Two of these lock a fan tray into its bay; one design must serve both ends, turned half round. 40,000 a year, V-0 plastic if moulded. Datum: cover's inner face, z into the tray; x from the tray's middle; y from the latch's centreline.

- Cover, 0.8 thick: window x = 16.8 to 53.4, 27.8 wide. A fingertip works the latch through it and lifts the tray, 7 N. Nothing stands proud.
- Box: roof at z = 10.9; a lip, z = 0 to 0.8, at y = -13.9 on one end of the tray and 13.9 on the other. End wall at x = 90.6 to 91.4, with a notch 22.2 wide up to z = 9.8.
- Stop tab from the roof down to z = 4.3, 0.8 thick, x = 74.7 to 84.7, at y = 6.5 on one end of the tray and -6.5 on the other. Travel 4.2 inward.
- Bay wall at x = 92.5, with a slot 22 wide, z = 2.2 to 10.2.
- Two springs, 8 mm outside, at y = ±7.5, z = 4.5, 18 long at rest, push the latches apart.

Each must hold 10 N and snap in by itself.

Hook, finger well, slide and spring seats all move together, so one PC-ABS V0 moulding with 1.5 mm walls does everything.

The hook is 21 wide and reaches x = 95.8, 3.3 mm past the bay's wall; 4.2 mm of travel withdraws it fully. Its flat catch at z = 2.4 clears the slot's edge by 0.2. The ramp falls 3.6 mm over 6.6, or 29° off the way in, so the rim drives the latch inward.

The body is 27 wide and catches behind the end wall beside the notch. The well is 24 mm square and 9.9 deep, with a 2 mm lip on its inner side to lift by. Its rim lies flush in the cover's window.

There are two slots, 6.5 mm either side of the centreline. Each latch uses one for the tab, which lets the same piece serve both ends. Spigots 2.5 mm long hold the springs.

Coring from both faces keeps the walls even and needs no slides.

CAD program (FreeCAD, mm):

```python
"""Latch. Origin: on the cover's inner face, midway between the latches. Only the hook and what fills the cover's window show."""

import FreeCAD as App
import Part
from FreeCAD import Vector
from math import radians, tan

T = 0.8
BEND_R = 0.8
CORNER_R = 0.6
PLAY = 0.4
WALL = 1.5
DRAFT = 1
WIDTH = 184.4
BOX_L = WIDTH - 2 * T
BOX_TOP = 12.5
GUIDE_W = 10
GUIDE_OFFSET = 6.5
HOOK_W, HOOK_OUT, HOOK_CATCH, HOOK_LAND, HOOK_TOP = 21, 3.6, 2.4, 0.5, 9.5
LATCH_W = 27
LATCH_GAP = 9.4
TRAVEL = 4.2
LATCH_PLAY = 0.3
WELL_X = 24
WELL_L = 29
WELL_LIP = 2
SPRING_D = 8
SPRING_L = 18
SPRING_PITCH = 15
SPIGOT_L, SPIGOT_H = 2.5, 6
LATCH_H = BOX_TOP - 2 * T - LATCH_PLAY
LATCH_END, SPRING_SEAT = BOX_L / 2 - T, SPRING_L / 2 + 0.15
LATCH_RIB = (WELL_X + WELL_L + LATCH_END - WALL) / 2
SPIGOT_TOP = (LATCH_H - WALL + SPIGOT_H) / 2
GUIDE_X = LATCH_END - WALL - LATCH_H * tan(radians(DRAFT)) - TRAVEL - GUIDE_W / 2


def span(x0, x1, y0, y1, z, radius=0):
    """A rectangle between limits."""
    if not radius:
        corners = [(x0, y0), (x1, y0), (x1, y1), (x0, y1), (x0, y0)]
        return Part.makePolygon([Vector(x, y, z) for x, y in corners])
    centres = [
        (x1 - radius, y0 + radius, 270),
        (x1 - radius, y1 - radius, 0),
        (x0 + radius, y1 - radius, 90),
        (x0 + radius, y0 + radius, 180),
    ]
    arcs = [Part.makeCircle(radius, Vector(x, y, z), Vector(0, 0, 1), a, a + 90) for x, y, a in centres]
    edges = []
    for arc, following in zip(arcs, arcs[1:] + arcs[:1]):
        edges += [arc, Part.makeLine(arc.Vertexes[-1].Point, following.Vertexes[0].Point)]
    return Part.Wire(edges)


def drafted(x0, x1, y0, y1, z0, z1, radius=0, end_fillet=0, draft=DRAFT):
    """A block on a rectangle at z0, narrowing towards z1, where its edges may be rounded."""
    inset = abs(z1 - z0) * tan(radians(draft))
    start = span(x0, x1, y0, y1, z0, radius)
    end = span(x0 + inset, x1 - inset, y0 + inset, y1 - inset, z1, radius - inset if radius else 0)
    block = Part.makeLoft([start, end], True, True)
    if end_fillet:
        edges = [e for e in block.Edges if all(abs(v.Z - z1) < 1e-5 for v in e.Vertexes)]
        block = block.makeFillet(end_fillet, edges)
    return block


def latch_body():
    """The latch before it is cored out, drafted both ways from the level of the hook's catch."""
    plan = (LATCH_GAP / 2, LATCH_END, -LATCH_W / 2, LATCH_W / 2)
    upper = drafted(*plan, HOOK_CATCH, LATCH_H, 1, BEND_R)
    lower = drafted(*plan, HOOK_CATCH, 0, 1)
    # rim of the finger well, which rides in the cover's window
    rim = Part.Face(span(WELL_X, WELL_X + WELL_L, -LATCH_W / 2 + 0.1, LATCH_W / 2 - 0.1, 0, 1))
    rim = rim.extrude(Vector(0, 0, -T))
    hook = drafted(LATCH_END - WALL, WIDTH / 2 + HOOK_OUT, -HOOK_W / 2, HOOK_W / 2, HOOK_CATCH, HOOK_TOP)
    # lead-in ramp, 29 degrees off the way in
    ramp = Part.makePolygon(
        [
            Vector(WIDTH / 2 + HOOK_OUT, -HOOK_W, HOOK_CATCH + HOOK_LAND),
            Vector(WIDTH / 2 + HOOK_OUT, -HOOK_W, HOOK_TOP),
            Vector(WIDTH / 2, -HOOK_W, HOOK_TOP),
            Vector(WIDTH / 2 + HOOK_OUT, -HOOK_W, HOOK_CATCH + HOOK_LAND),
        ]
    )
    ramp = Part.Face(ramp).extrude(Vector(0, 2 * HOOK_W, 0))
    # the ramp is cored to four ribs
    core_x, core_z = LATCH_END + HOOK_OUT, HOOK_CATCH + WALL
    core_l, core_w = 2 * HOOK_OUT - PLAY, (HOOK_W - 4 * WALL) / 3
    pitch = (HOOK_W - WALL) / 3
    body = upper.fuse(lower).fuse(rim).fuse(hook).removeSplitter().cut(ramp)
    for y in (-pitch, 0, pitch):
        core = drafted(
            core_x - core_l / 2,
            core_x + core_l / 2,
            y - core_w / 2,
            y + core_w / 2,
            core_z,
            core_z + HOOK_TOP - HOOK_CATCH,
            0.5,
            draft=-DRAFT,
        )
        body = body.cut(core)
    return body.removeSplitter()


def latch_back():
    """What is cored from the latch's back: two rooms, whose floors shut the cover's window, and the ways to lip and spigots."""
    half, lip = LATCH_W / 2 - WALL - 0.2, WELL_X + WALL
    rooms = [
        drafted(SPRING_SEAT + WALL, WELL_X, -half, half, LATCH_H, WALL, 1, 0.4),
        drafted(WELL_X + WELL_L, LATCH_RIB - WALL / 2, -half, half, LATCH_H, WALL, 1, 0.4),
    ]
    lip_way = drafted(lip, lip + WELL_LIP + PLAY, 1 - half, half - 1, LATCH_H, WALL - T)
    spigot_ways = [
        drafted(
            SPRING_SEAT - SPIGOT_L - PLAY,
            SPRING_SEAT,
            y - WALL / 2 - PLAY,
            y + WALL / 2 + PLAY,
            LATCH_H,
            SPIGOT_TOP,
        )
        for y in (-SPRING_PITCH / 2, SPRING_PITCH / 2)
    ]
    return lip_way.multiFuse(rooms + spigot_ways)


half, pocket = LATCH_W / 2 - WALL, SPRING_D / 2 + PLAY

# spring pockets and cored rooms
pockets = [
    drafted(LATCH_GAP / 2 - WALL, SPRING_SEAT, y - pocket, y + pocket, 0, LATCH_H - WALL, CORNER_R, 0.4)
    for y in (-SPRING_PITCH / 2, SPRING_PITCH / 2)
]
rooms = [
    drafted(
        0,
        SPRING_SEAT,
        pocket + WALL - SPRING_PITCH / 2,
        SPRING_PITCH / 2 - pocket - WALL,
        0,
        LATCH_H - WALL,
        CORNER_R,
        0.4,
    ),
    drafted(LATCH_RIB + WALL / 2, LATCH_END - WALL, -half, half, 0, LATCH_H - WALL, 1, 0.4),
]
# finger well, 24 square; the finger hooks under a lip on its inner side
well = drafted(WELL_X + WALL + WELL_LIP, WELL_X + WELL_L - WALL, -half, half, -T, LATCH_H - WALL, 1, 0.4)

# slots for the box's tab, one for each end of the tray
slot = T / 2 + PLAY + LATCH_H * tan(radians(DRAFT))
slots = [
    drafted(GUIDE_X - GUIDE_W / 2 - 1, LATCH_END - WALL, y - slot, y + slot, 0, LATCH_H)
    for y in (-GUIDE_OFFSET, GUIDE_OFFSET)
]

# spigots hold the springs' ends
spigots = [
    drafted(
        SPRING_SEAT - SPIGOT_L,
        SPRING_SEAT + WALL / 2,
        y - WALL / 2,
        y + WALL / 2,
        SPIGOT_TOP,
        SPIGOT_TOP - SPIGOT_H,
    )
    for y in (-SPRING_PITCH / 2, SPRING_PITCH / 2)
]

latch = latch_body().cut(well.multiFuse(pockets + rooms + slots).removeSplitter())
latch = latch.multiFuse(spigots).removeSplitter().cut(latch_back())

result = latch.removeSplitter()
Part.show(result)
```
